- Shuts a kettle's spout, holds its whistle, and flips open under one finger.
- Datum: "out" along the spout from the body, "up" from the spout's axis toward the handle.
- The spout's end is 31 mm across, 30 mm bore, 34 mm out.
- Whistle: rim 34 mm across and 1.2 mm thick, flat on that end; its 23.8 mm canister rises 8.3 mm. Up to 1.5 litres of steam a second leave by a 6 mm hole, and must always escape.
- Hinge: a 2 mm pin at 25.8 out, 26 up, between ears 17.1 mm apart.
- When shut, a 16 mm wide spring leaf pushes with 36 N at about 20.3 out, 23.5 up, away from the spout and 29° outward. It must hold the cap shut against 2 kPa, and open once flipped.
- The handle's front face, at about 27 out and 57 up, stops it at 60°.
- Finger force up to 10 N. Steam at 100 °C, food contact.
- 100,000 yearly.

One piece must be dome, lever, hinge and cam, so I injection mould it in PA6 with 30% glass, in a food grade that bears steam.

The dome is 40 mm across with a 2.5 mm wall. Inside, the whistle's rim lies against a shelf in a 34.2 mm recess, and a 0.9 mm lip is staked hot under it. Five slots, 2.5 mm wide, open about 160 mm², nearly six times the whistle's hole.

Two 3 mm lugs, 16.5 mm over their outsides, leave 0.3 mm a side between the ears. Each has a rounded heel centred 5 mm from the pin. Shut, the leaf's 36 N acts on an arm of 3.6 mm and gives 130 N·mm; steam at 2 kPa on the bore gives only 1.4 N × 26 mm = 37 N·mm. As the cap swings, the heels pass dead centre, and the leaf holds it open.

The lever is 20 mm wide and curves up to meet the handle at 60°. Its back is cored to keep the 2.5 mm wall.

The model, in CadQuery:

```python
"""Cap. The origin is the middle of its dome, 31.5 mm out on the spout's axis; Z points out and Y up.
SPOUT_L, PIVOT and HEEL count from the body instead."""

from math import acos, copysign, cos, degrees, radians, sin, sqrt, tan
import cadquery as cq

SPOUT_L = 34
PIVOT = (26, 25.8)
PIN_HOLE = 2.2
DRAFT = 1
SIDE_DRAFT = 0.6
CAP_R, CAP_AT, CAP_EDGE = 20, 31.5, 0.8
SLOTS, SLOT_PITCH, SLOT_W, SLOT_FLOOR = 5, 4.6, 2.5, 14.5
LEVER_CENTRE, LEVER_R, LEVER_TURN, LEVER_TIP = (17.4, 22.5), 23, 88, 2.5
LEVER_T, LEVER_W = 6, 20
RIB, RIB_W, RIB_NOSE, RIB_EDGE = [(28.8, 8.5), (35, 15.5), (36.5, 27), (29.1, 29.3)], 5.5, 2.5, 0.5
CAP_WALL, CHANNEL_W, CHANNEL_FROM = 2.5, 14.6, 10
LUG_R, LUG_SPAN, LUG_T, LUG_FLANKS = 3.8, 16.5, 3, (106, 88)
HEEL_AT, HEEL_REACH, HEEL_R = 255, 5, 1.5  # the cam on each lug, from the pivot; it passes dead centre at 37 degrees
SHELF_R, STAKE, WHISTLE_PLAY = 15.8, 0.9, 0.1  # the shelf over the whistle, the lip under it and the room round it
THIN_T = 0.4
PLATE_R = 17


def polar(length, angle):
    return cq.Vector(length * cos(radians(angle)), length * sin(radians(angle)))


def path(start, heading, *steps):
    """A line of tangent stretches in YZ: a number runs straight on; (radius, degrees) bends, to the left if positive."""
    at = start
    line = cq.Workplane("YZ").moveTo(at.x, at.y)
    for step in steps:
        if isinstance(step, tuple):
            radius, turn = step
            side = copysign(90, turn)
            centre = at + polar(radius, heading + side)
            middle = centre + polar(radius, heading - side + turn / 2)
            at = centre + polar(radius, heading - side + turn)
            line = line.threePointArc(middle, at)
            heading += turn
        else:
            at = at + polar(step, heading)
            line = line.lineTo(at.x, at.y)
    return line


def drafted(outline, width, narrows=1, at=0, edge=0):
    """A wall with that outline in YZ. It has its width at Z = at, and its sides close in toward +Z (1) or -Z (-1)."""
    reach = 4 * CAP_R
    lean = narrows * reach * tan(radians(SIDE_DRAFT))
    low, high = width / 2 + lean, width / 2 - lean
    sides = (
        cq.Workplane("XZ", origin=(0, reach, 0))
        .polyline([(-low, at - reach), (low, at - reach), (high, at + reach), (-high, at + reach)])
        .close()
        .extrude(2 * reach)
    )
    wall = outline.extrude(2 * width).translate((-width, 0, 0)).intersect(sides)
    if edge:
        wall = wall.edges("not |X").fillet(edge)
    return wall


HEEL = cq.Vector(*PIVOT) + polar(HEEL_REACH, HEEL_AT)


def cap_room(staked):
    # The whistle lies on a shelf, and the step round it is staked hot to a lip that holds it fast there
    inner, bore = CAP_R - CAP_WALL, PLATE_R + WHISTLE_PLAY
    ledge, shelf = SPOUT_L - CAP_AT, SPOUT_L - CAP_AT + 3 * THIN_T
    step = ledge - (1 if staked else 2) * STAKE
    lip = [(bore - STAKE, step), (bore - STAKE, ledge), (bore, ledge)] if staked else [(bore, step)]
    return (
        cq.Workplane("XZ")
        .polyline([(0, inner), (0, -CAP_WALL), (bore + STAKE + 0.1, -CAP_WALL), (bore + STAKE, step), *lip,
                   (bore, shelf), (SHELF_R, shelf), polar(inner, 27)])
        .threePointArc(polar(inner, (27 + 90) / 2), (0, inner))
        .close()
        .revolve(360, (0, 0, 0), (0, 1, 0))
    )


def cap_lugs():
    # Two lugs between the bracket's ears. The spring bears on their heels, below the pivot when shut and before it when open
    front, back = LUG_FLANKS
    under = HEEL_AT + degrees(acos((LUG_R - HEEL_R) / HEEL_REACH)) - 270

    def lug():
        return path(HEEL + polar(HEEL_R, front + 90) + polar(CAP_R, front), front + 180, CAP_R, (HEEL_R, under + 180 - front),
                    sqrt(HEEL_REACH**2 - (LUG_R - HEEL_R) ** 2), (LUG_R, back - under), CAP_R).close()

    holes = (
        cq.Workplane("YZ", origin=(-LUG_SPAN, 0, 0))
        .moveTo(LEVER_CENTRE[0], LEVER_CENTRE[1] + CAP_AT)
        .circle(LEVER_R - LEVER_T + CAP_WALL / 2)
        .moveTo(*PIVOT)
        .circle(PIN_HOLE / 2)
        .extrude(2 * LUG_SPAN)
    )
    return (
        drafted(lug(), LUG_SPAN, narrows=-1, at=PIVOT[1])
        .cut(drafted(lug(), LUG_SPAN - 2 * LUG_T, at=PIVOT[1]))
        .cut(holes)
        .translate((0, 0, -CAP_AT))
    )


staked = True

hub, bow = cq.Vector(*PIVOT) - cq.Vector(0, CAP_AT), cq.Vector(*LEVER_CENTRE)
floor = LEVER_R - LEVER_T + CAP_WALL
lever = path(bow - cq.Vector(0, LEVER_R), 0, (LEVER_R, LEVER_TURN), LEVER_TIP, (LEVER_T / 2, 180),
             LEVER_TIP, (LEVER_R - LEVER_T, -LEVER_TURN), (LEVER_T / 2, 180)).close()
rib = cq.Workplane("YZ").placeSketch(cq.Sketch().polygon([*RIB, RIB[0]]).vertices(">Y").fillet(RIB_NOSE))
# A channel cores the lever's back
back = bow + polar(floor, CHANNEL_FROM - 90)
channel = (
    path(back, CHANNEL_FROM, (floor, LEVER_TURN - CHANNEL_FROM), LEVER_TIP)
    .line(8, -0.5)
    .lineTo(hub.x + 15, hub.y - 6)
    .lineTo(back.x - 0.3, back.y - 15)
    .close()
)
slots = (
    cq.Workplane("XY", origin=(0, 0, SLOT_FLOOR))
    .rarray(SLOT_PITCH, 1, SLOTS, 1)
    .rect(SLOT_W, 1.5 * CAP_R)
    .extrude(CAP_R - SLOT_FLOOR + 1, taper=-DRAFT)
)

# The dome, with its rim rounded
cap = (
    cq.Workplane("YZ")
    .moveTo(0, -CAP_EDGE)
    .lineTo(CAP_R - CAP_EDGE, -CAP_EDGE)
    .threePointArc(cq.Vector(CAP_R - CAP_EDGE, 0) + polar(CAP_EDGE, -45), (CAP_R, 0))
    .threePointArc(polar(CAP_R, 45), (0, CAP_R))
    .close()
    .revolve(360, (0, 0, 0), (0, 1, 0))
)
cap = (
    cap.union(drafted(lever, LEVER_W, edge=CAP_EDGE))
    .union(drafted(rib, RIB_W, edge=RIB_EDGE))
    .cut(drafted(channel, CHANNEL_W, edge=CAP_WALL / 4))
    .union(cap_lugs())
    .cut(cap_room(staked))
    .cut(slots)
)

result = cap
```
